- What it does: turned by hand with a ratchet spanner, it drives a sprocket along a fixed chain and so moves a heavy support along its bed.
- Datum: the chain's middle plane; distances run along the shaft, with the operator on the negative side.
- Bearings: plain bronze, bore 20, at -392 to -355, at -57 to -32 and at 32 to 57.
- Sprocket: bore 20, pitch radius 38; its hub ends at 31.8 and has a 6 mm cross hole at 20. The bearings hold it endwise, with a loose spacer between it and the one at -32.
- Spanner: takes a 14 mm square. The front bearing's face lies at -392, and the square must be reached from outside it.
- Torque: 7 N m in use; 60 N m if someone forgets to slacken the support's clamps.
- Oiled by hand; dusty air.
- Two in each machine, 80 a year.

Three bearings and a sprocket with the same bore call for a plain shaft without steps. I take bright C45 bar, grind it centreless to 19.95 and cut it to 473, from 22 outside the front bearing to 2 beyond the rear one.

The 14 mm square is milled straight onto the end, 20 long. Its corners measure 14 x √2 = 19.8, so they just fit into the bar and no thicker head is needed. The shaft can therefore be pushed in from the front through all its bearings.

A 6 mm cross hole takes a pin through the sprocket's hub. The square is the weaker place in twist: 60,000 / (0.208 x 14³) = 105 MPa at the forgotten-clamp torque, which C45 carries easily. Both ends have 1 mm chamfers to enter the bronze without scraping it.

The model, in build123d:

```python
"""Travel shaft."""

from build123d import *

SPROCKET_PIN_Y = 20
HUBPIN_D = 6
BASE_HALF = 380
NOTCH_HALF = 32
CRANK_D = 20
CRANK_SQUARE = 14
CRANK_OUT = 22
BOSS_T = 12
BUSH_L = 25
RUNNING = 0.05
X = Vector(1, 0, 0)
Y = Vector(0, 1, 0)
UP, DOWN = ((Align.CENTER, Align.CENTER, end) for end in (Align.MIN, Align.MAX))
CUT = Mode.SUBTRACT


def facing(at, way, across=None):
    """The place whose z points along way."""
    way = Vector(way).normalized()
    return Plane(origin=at, x_dir=across if across is not None else (Y if abs(way.X) > 0.5 else X).project_to_plane(Plane((0, 0, 0), z_dir=way)), z_dir=way).location


def extent(span):
    return span[1] - span[0]


def rods(d, starts, way, length, mode=Mode.ADD):
    with Locations(*[facing(at, way) for at in starts]):
        Cylinder(d / 2, length, align=UP, mode=mode)


def drill(d, starts, way, depth):
    rods(d, starts, way, depth, CUT)


def outline(points, plane=Plane.XY):
    """A face through corners; a third number rounds that corner."""
    with BuildSketch(plane) as sketch:
        with BuildLine():
            Polyline(*[p[:2] for p in points], close=True)
        make_face()
        for p in points:
            if len(p) > 2:
                fillet(sketch.vertices().sort_by_distance((*p[:2], 0))[0], p[2])
    return sketch.sketch


def turned(corners, mode=Mode.ADD):
    """A body of revolution about z through corners (diameter, z)."""
    revolve(outline([(d / 2, *rest) for d, *rest in corners], Plane.XZ), Axis.Z, mode=mode)


CRANK_SQUARE_YS = (-BASE_HALF - BOSS_T - CRANK_OUT, -BASE_HALF - BOSS_T - 2)

d, tip, end = CRANK_D - RUNNING, CRANK_SQUARE_YS[0], NOTCH_HALF + BUSH_L + 2
with BuildPart() as shaft:
    turned([(0, tip), (d - 2, tip), (d, tip + 1), (d, end - 1), (d - 2, end), (0, end)])
    with Locations((0, 0, tip)), PolarLocations(CRANK_SQUARE, 4):  # a square for a ratchet spanner
        Box(CRANK_SQUARE, d, extent(CRANK_SQUARE_YS), align=UP, mode=CUT)
    drill(HUBPIN_D, [(-d, 0, SPROCKET_PIN_Y)], X, 2 * d)

result = shaft.part
```
